Design the hand screw that locks a carriage on a hardened, ground 20 mm rail without marking it; two are needed a year, and each must hold 100 N along the rail. Measured horizontally outward from the rail's axis, the carriage has an M10 thread from 16 to 28 mm, inside which a sleeve leaves an 11 mm hole, and the deck under the rail ends at 20 mm, with its top 27 mm below the axis. A 6 mm cross bar, 70 mm long, turns the screw by hand through a full circle.

At a friction of 0.15, holding 100 N takes 670 N of pressure. A 60 N hand at 35 mm gives 2.1 N m, and on M10 about 2.1/(0.2 × 0.010) = 1,050 N.

The screw is turned from quenched and tempered 42CrMo4 and nickel-plated, since hands touch it. Bare steel could score the rail's ground surface, so the end has a seat of 6 mm diameter and 5 mm depth for a pressed-in brass tip that stands 3 mm proud.

The bar sweeps 35 mm, more than the 27 mm down to the deck, so it must turn outside the deck's edge. The 23 mm shank puts the head's underside 36 mm from the rail's axis when tight, 8 mm clear of the thread's mouth, and the bar at 46 mm.

The head is 27 mm across and 20 mm long, with a press-fit cross hole at mid-length. A 7.6 mm relief ends the thread beneath it.

The model, in CadQuery:

```python
"""Slide clamp screw."""

import cadquery as cq

PITCH = {3: 0.5, 4: 0.7, 5: 0.8, 6: 1, 8: 1.25, 10: 1.5, 12: 1.75, 16: 2}
LEAD_IN = 0.5
DOWEL_FIT = 0.02
SLIDE_SCREW, BRASS_TIP = (27, 20, 23), (6, 8, 3)  # head, its length, shank; size, length, how far proud


def tommy_screw(thread, sizes, hole, hole_z):
    """A clamp screw: the head stands on z = 0, the shank hangs below."""
    head, head_length, shank = sizes
    pitch = PITCH[thread]
    screw = (
        cq.Workplane("XY")
        .circle(head / 2)
        .extrude(head_length)
        .faces(">Z")
        .chamfer(1)
        .faces("<Z")
        .chamfer(LEAD_IN)
    )
    threaded = cq.Workplane("XY").circle(thread / 2).extrude(-shank).faces("<Z").chamfer(0.6 * pitch)
    relief = cq.Workplane("XY").circle(thread).circle((thread - 1.6 * pitch) / 2).extrude(-2 * pitch)
    cross_hole = cq.Workplane("YZ", origin=(0, 0, hole_z)).circle(hole / 2).extrude(head, both=True)
    return screw.union(threaded.cut(relief)).cut(cross_hole)


SLIDE_BAR = (6, 70, 10)

screw = tommy_screw(10, SLIDE_SCREW, SLIDE_BAR[0] - DOWEL_FIT, SLIDE_BAR[2])
tip_hole = (
    cq.Workplane("XY", origin=(0, 0, -SLIDE_SCREW[2]))
    .circle(BRASS_TIP[0] / 2)
    .extrude(BRASS_TIP[1] - BRASS_TIP[2])
)

result = screw.cut(tip_hole)
```
